While a cassette of 25 wafers turns slowly, wafers slip toward its open top, and this part must catch their edges without metal touching them. It sits on a 9.525 mm steel core welded to a disc; the wafers' edges lie 8.6 mm from the core's axis and should have 0.5 to 2.5 mm of free gap, from 20.9 to 135.1 mm from the disc. The core carries a weld bead at the disc, and ends 149.25 mm from it on a steel tongue 3.5 mm thick, whose nose has a 5 mm radius on the wafers' side and whose sides widen at 30°. It meets hot nitrogen at 80 °C, water and traces of acid, spins at 1,800 rpm and must neither rub on its core nor hold water; 300 a year.

PEEK is kind to wafer edges, resists the chemicals and stays stiff at 80 °C. At this volume a mould won't pay, so the rail is milled from annealed plate, then gun-drilled and reamed.

The bore is 9.47 mm, 0.055 under the core. Shrunk on warm, it is still about 0.035 tight at 80 °C, so there is no gap to rub or fill. The flat face lies 6.75 mm from the axis and leaves the wafers 1.8 mm. It is 14.3 mm wide, with 30° flanks running out to 25.4 mm.

At 152 mm long it covers every wafer and stops 0.75 mm short of the disc, more than the 0.3 mm by which it outgrows the steel at 80 °C. A 19.05 × 6.35 mm relief clears the weld and leaves two horns. At the other end a pocket takes the tongue with 0.3 mm of play and opens at the back, so it drains outward.

The part in CadQuery (millimetres):

```python
"""Retainer rail. Along Z about its core, from the tongue's end at Z = 0 toward the disc at Z = 152.75; the wafers lie toward -X."""

from math import cos, radians, sin, tan
import cadquery as cq

RAIL_L, RAIL_W, RAIL_T = 152, 25.4, 13.5  # ends 0.75 short of the disc, and grows 0.3 more than the steel at 80 C
RAIL_FACE_W, FLANK_ANGLE = 14.3, 30
FLANK_H = (RAIL_W - RAIL_FACE_W) / 2 / tan(radians(FLANK_ANGLE))
RAIL_BORE = 9.47  # shrunk on the core warm, and still tight at 80 C: there is no gap to hold water
RELIEF_W, RELIEF_DEPTH = 19.05, 6.35  # clears the weld of the core
TONGUE_R, TONGUE_T, TONGUE_PLAY = 5, 3.5, 0.3  # the tab's tongue lies in the rail's end, in a gap that drains outward
TAB_END_X = 38


def tab_plan(play=0.0):
    """The tab seen along the core: its round-nosed tongue widens parallel to the rail's flanks."""
    radius, flank = TONGUE_R + play, radians(FLANK_ANGLE)
    apex = -radius / sin(flank)
    shoulder = apex + RAIL_W / 2 / tan(flank)
    nose_x, nose_y = -radius * sin(flank), radius * cos(flank)
    return (
        cq.Workplane("XY")
        .moveTo(nose_x, -nose_y)
        .lineTo(shoulder, -RAIL_W / 2)
        .lineTo(TAB_END_X, -RAIL_W / 2)
        .lineTo(TAB_END_X, RAIL_W / 2)
        .lineTo(shoulder, RAIL_W / 2)
        .lineTo(nose_x, nose_y)
        .threePointArc((-radius, 0), (nose_x, -nose_y))
        .close()
    )


face, back = -RAIL_T / 2, RAIL_T / 2
half = [(face, RAIL_FACE_W / 2), (face + FLANK_H, RAIL_W / 2), (back, RAIL_W / 2)]
relief = (
    cq.Workplane("XY", origin=(0, 0, RAIL_L - RELIEF_DEPTH))
    .box(RAIL_T, RELIEF_W, RELIEF_DEPTH, centered=(True, True, False))
)
rail = (
    cq.Workplane("XY")
    .polyline([(x, -y) for x, y in half] + half[::-1])
    .close()
    .moveTo(0, 0)
    .circle(RAIL_BORE / 2)
    .extrude(RAIL_L)
    .cut(tab_plan(TONGUE_PLAY).extrude(TONGUE_T + TONGUE_PLAY))
    .cut(relief)
)

result = rail
```
